- Purpose: body of a roller that turns freely on a driven shaft, next to others like it.
- It carries a moulded polyurethane tread of 139.4 mm outside diameter, which can be up to 8 mm thick.
- It runs on two sealed ball bearings, 60 × 95 × 18 mm, whose inner rings sit on the shaft.
- Between the inner rings stands a spacer with an 86 mm rim, which the body must centre until the shaft is in.
- Rollers follow each other at 54.5 mm pitch and must not rub.
- Floor load is about 8 kN. In a turn under load the roller skids, which adds about 4 kN sideways.
- 320 needed each year.

The load stands still while the body turns, so the outer rings would creep in a loose seat. Both seats are therefore turned to 94.98 mm, a press fit for the 95 mm rings, with 0.5 mm chamfers to start them.

Between the seats the bore narrows to 87 mm. That leaves a shoulder 4 mm high behind each bearing, which takes the side force from a skid, and it centres the spacer's 86 mm rim with 0.5 mm all round.

The body is 53 mm wide, so neighbours at 54.5 mm pitch pass with 1.5 mm between them. Each seat is 18 mm deep and holds its bearing flush, with 17 mm left between the two.

At 124 mm the rim leaves a 7.7 mm tread and 14.5 mm of steel over the bearings. The core is turned from C45; its rim is knurled, phosphated and primed for the bond.

CAD program (CadQuery, mm):

```python
"""Front core."""

import cadquery as cq

LEAD = 0.5  # lead-in chamfer of bores and spigots
SEAT_GRIP = 0.02
NARROW_W = 53
CORE_D = 124  # leaves a tread of 7.7, within the 8 that moulds soundly
FRONT_BEARING = (60, 95, 18)  # 6012-2RS: bore, outside, width; bears 23 kN at rest, and gets 13 when its roller skids in a loaded turn
ROLLER_SEAT_L, ROLLER_SHOULDER = FRONT_BEARING[2], 4  # depth of each bearing seat, and height of the shoulder behind it

bearing = FRONT_BEARING

seat = bearing[1] - SEAT_GRIP
core = (
    cq.Workplane("XY")
    .circle(CORE_D / 2)
    .circle(bearing[1] / 2 - ROLLER_SHOULDER)
    .extrude(NARROW_W)
)
for z in (0, NARROW_W - ROLLER_SEAT_L):
    core = core.cut(cq.Workplane("XY", origin=(0, 0, z)).circle(seat / 2).extrude(ROLLER_SEAT_L))
core = core.faces("<Z or >Z").edges(cq.selectors.RadiusNthSelector(0)).chamfer(LEAD)

result = core
```
